The forearm of our robot arm is a bare aluminium tube, 50 mm across and 286.5 mm long. It needs a smooth white cover that goes on last, with both tube ends already built in, and comes off for service. No screws should show.

Lengths count from the tube's elbow end. The neighbours at both ends are 72 mm across, and the cover should meet them flush. The wrist swings close by, so nothing may stand out beyond 72 mm. On its two sides, at 0° and 180°, the tube has flat-bottomed grooves 1.5 mm deep, 6.35 mm wide and 32 mm long, lying lengthwise and centred at 38 and 248.5 mm. At 90° and 270° it has a blind hole, 6.2 mm wide and 2.3 mm deep, at 143.25 mm.

A strap with three air hoses is tied round the cover at 132 mm. Expect splashed tea and pushing hands. 1,000 arms a year.

The cover has to close round a tube whose ends are blocked, so it is split lengthwise. I make both halves alike, so one mould serves, and a half fits either way round.

Each is a PC-ABS shell with 2 mm walls, 72 mm across at the ends and 60 mm at the waist, where the strap lies and can't slide off. It stops 0.3 mm short of each neighbour at its long edges, and the mould's draft widens that gap to 0.66 mm at its crown. Four thin saddles rest on the tube, two on each side of the middle, and carry the strap's squeeze. A 6 mm peg in the tube's hole fixes the shell lengthwise.

Four clips, 10 mm wide, snap into the grooves. They stand 7 mm off the grooves' middles, to opposite sides, so the two halves' clips pass each other. A 30° ramp on each barb draws the shell home and lets it be pulled off. Spreading by 0.9 mm, to pass the groove's edge, strains a clip about 1%. Short slides in the mould form the hollows behind the barbs.

CAD program (FreeCAD, mm):

```python
"""Forearm shell."""

import math
import FreeCAD as App
import Part
from FreeCAD import Vector

FOREARM = 398
BRANCH_LEN = 43.5
ROOT_LEN = 68
FOREARM_LEN = FOREARM - ROOT_LEN - BRANCH_LEN
SHELL_GAP, SHELL_WALL = 0.3, 2
SHELL_ROWS = ((36, SHELL_GAP), (33, 55), (30, FOREARM_LEN / 2), (33, FOREARM_LEN - 55), (36, FOREARM_LEN - SHELL_GAP))
SPAR_D = 50
CLIP_AT, SADDLE_AT, PEG_AT = (38, FOREARM_LEN - 38), (62, 112, FOREARM_LEN - 112, FOREARM_LEN - 62), FOREARM_LEN / 2  # alike from either end
CLIP_W, CLIP_T, CLIP_STAGGER, CLIP_BARB, CLIP_RAMP, CLIP_PRELOAD = 10, 1.6, 7, 0.8, 30, 0.08
CATCH_W = 6.35
PEG_D = 6
PEG_DEPTH = 2


def polygon(points):
    return Part.Face(Part.makePolygon([*points, points[0]]))


def flowing_edge(rows, inset=0):
    curve = Part.BSplineCurve()
    curve.interpolate([Vector(r - inset, 0, z) for r, z in rows])
    return curve.toShape()


def half_section(rows, inside, inset=0):
    """Half section of a link whose radius flows through its rows, closed by the points of its inside, from the last row to the first."""
    first, last = [Vector(r - inset, 0, z) for r, z in (rows[0], rows[-1])]
    closing = Part.makePolygon([last, *inside, first])
    return Part.Face(Part.Wire([flowing_edge(rows, inset), *closing.Edges]))


def drafted_slab(z0, z1, y, spread):
    """A slab across the shell, from y outward, whose two faces spread by so much: the mould's draft."""
    side = polygon([Vector(-40, y, z0), Vector(-40, 40, z0 - spread), Vector(-40, 40, z1 + spread), Vector(-40, y, z1)])
    return side.extrude(Vector(80, 0, 0))


def clip_inside():
    """A clip's side toward the tube, from the barb's tip up its ramp to the root. The ramp bears on the groove's edge, and draws the shell home."""
    edge, clear_x, rise = math.sqrt(SPAR_D ** 2 - CATCH_W ** 2) / 2 - CLIP_PRELOAD, SPAR_D / 2 + 0.2, math.tan(math.radians(CLIP_RAMP))
    return [(edge - CLIP_BARB, CATCH_W / 2 - CLIP_BARB * rise), (clear_x, CATCH_W / 2 + (clear_x - edge) * rise), (clear_x - 0.3, 36)]


def shell_clips():
    """Saddles that sit on the tube, a peg that keys into it, and clips that snap into its grooves; those of the two shells pass each other"""
    (tip_x, tip_y), (x, _), (_, root) = inside = clip_inside()
    finger = [*inside[::-1], (tip_x + 0.02, tip_y - 0.6), (x + 0.2, tip_y - 3.6), (x + CLIP_T - 0.2, tip_y - 3.6), (x + CLIP_T + 0.2, root)]

    spar = Part.makeCylinder(SPAR_D / 2, FOREARM_LEN)
    clips = [drafted_slab(z - 0.5, z + 0.5, 12, 0.3).cut(spar) for z in SADDLE_AT]

    for z in CLIP_AT:
        for side in (1, -1):
            middle = z + side * CLIP_STAGGER
            section = polygon([Vector(side * px, py, middle - CLIP_W) for px, py in finger])
            slab = drafted_slab(middle - CLIP_W / 2, middle + CLIP_W / 2, -2, 0.5)
            clips.append(section.extrude(Vector(0, 0, 2 * CLIP_W)).common(slab))

    foot, outward = Vector(0, SPAR_D / 2 - PEG_DEPTH, PEG_AT), Vector(0, 1, 0)
    peg = Part.makeCone(PEG_D / 2, PEG_D / 2 + 0.15, 10, foot, outward)
    clips.append(peg.cut(Part.makeCone(PEG_D / 2 - 1.1, PEG_D / 2 - 1.25, 10, foot, outward)))

    # they end in the middle of the shell's wall
    axis = [Vector(0, 0, SHELL_ROWS[-1][1]), Vector(0, 0, SHELL_ROWS[0][1])]
    core = half_section(SHELL_ROWS, axis, SHELL_WALL / 2).revolve(Vector(0, 0, 0), Vector(0, 0, 1), 360)
    return [clip.common(core) for clip in clips]


def shell_room():
    """The shells' inside: a row of short tapers"""
    return flowing_edge(SHELL_ROWS, SHELL_WALL).discretize(10)


def make_forearm_shell():
    shell = half_section(SHELL_ROWS, shell_room()[::-1]).revolve(Vector(0, 0, 0), Vector(0, 0, 1), 180)
    shell = shell.common(drafted_slab(SHELL_GAP, FOREARM_LEN - SHELL_GAP, 0, -0.4))
    return shell.multiFuse(shell_clips()).removeSplitter()


result = make_forearm_shell()
Part.show(result)
```
